A driver on a raised deck can't see the steered front wheel, so a pointer must turn with it, at least 600 mm above the hood. The post that carries it fits over a round steering stub of 35 mm, which comes up through a 44 mm hole in the hood and ends 92 mm above the hood's top; the stub has two parallel 9 mm cross holes at 27 and 67 mm above that top. Branches may push the post's upper end with 100 N, scratching it in all weathers. Forty a year are wanted.

A square tube of 40 × 40 × 2 mm has a 36 mm bore, which slips over the 35 mm stub with 0.5 mm to spare all round. The tube's inner weld bead could fill that gap, so it is filed flush over the lowest 90 mm; the stub reaches 85 mm into the tube. Two 9 mm holes, 20 and 60 mm above its foot, line up with the stub's holes, so two M8 bolts fix both its height and its direction.

The foot stays about 7 mm above the hood and turns without rubbing. At 680 mm long, the tube ends some 687 mm above the hood.

A 100 N branch load, 620 mm above the upper bolt, makes 62 N m. With the holes taken off, the tube has about 2.8 cm³ there, so the stress is 22 MPa.

Stainless 304 suits a post that branches scrape, as there is no coating to wear through. It is sawn, drilled, and passivated after the pointer's parts are welded on.

CAD program (CadQuery, mm):

```python
"""Mast. The origin is the middle of its foot, 7.5 mm above the hood's top; MAST_Z, MAST_TOP and MAST_BOLTS_Z are heights above the ground."""

import cadquery as cq

SHS_40 = (40, 40, 2, 4)
EDGE_BREAK = 0.3
CLEAR = {3: 3.4, 4: 4.5, 5: 5.5, 6: 6.6, 8: 9, 10: 11, 12: 13.5, 14: 15.5, 16: 17.5, 20: 20.5}
MAST_BOLTS_Z = (1185, 1225)
MAST_Z = 1165
MAST_TOP = 1845


def through(spots, d, reach=60):
    """Holes along Y at (x, z): through a standing plate, or through both side walls of a tube."""
    return cq.Workplane("XZ").pushPoints(spots).circle(d / 2).extrude(reach, both=True)


def tube(section, length):
    """A length of hollow section along Z, its depth along X; its square cuts are broken inside and out."""
    deep, wide, wall, r = section
    bore = (
        cq.Workplane("XY")
        .box(deep - 2 * wall, wide - 2 * wall, length, centered=(True, True, False))
        .edges("|Z")
        .fillet(r - wall)
    )
    return (
        cq.Workplane("XY")
        .box(deep, wide, length, centered=(True, True, False))
        .edges("|Z")
        .fillet(r)
        .cut(bore)
        .faces("|Z")
        .edges()
        .chamfer(EDGE_BREAK)
    )


def make_mast():
    bolts = through([(0, z - MAST_Z) for z in MAST_BOLTS_Z], CLEAR[8])
    return tube(SHS_40, MAST_TOP - MAST_Z).cut(bolts)


result = make_mast()
```
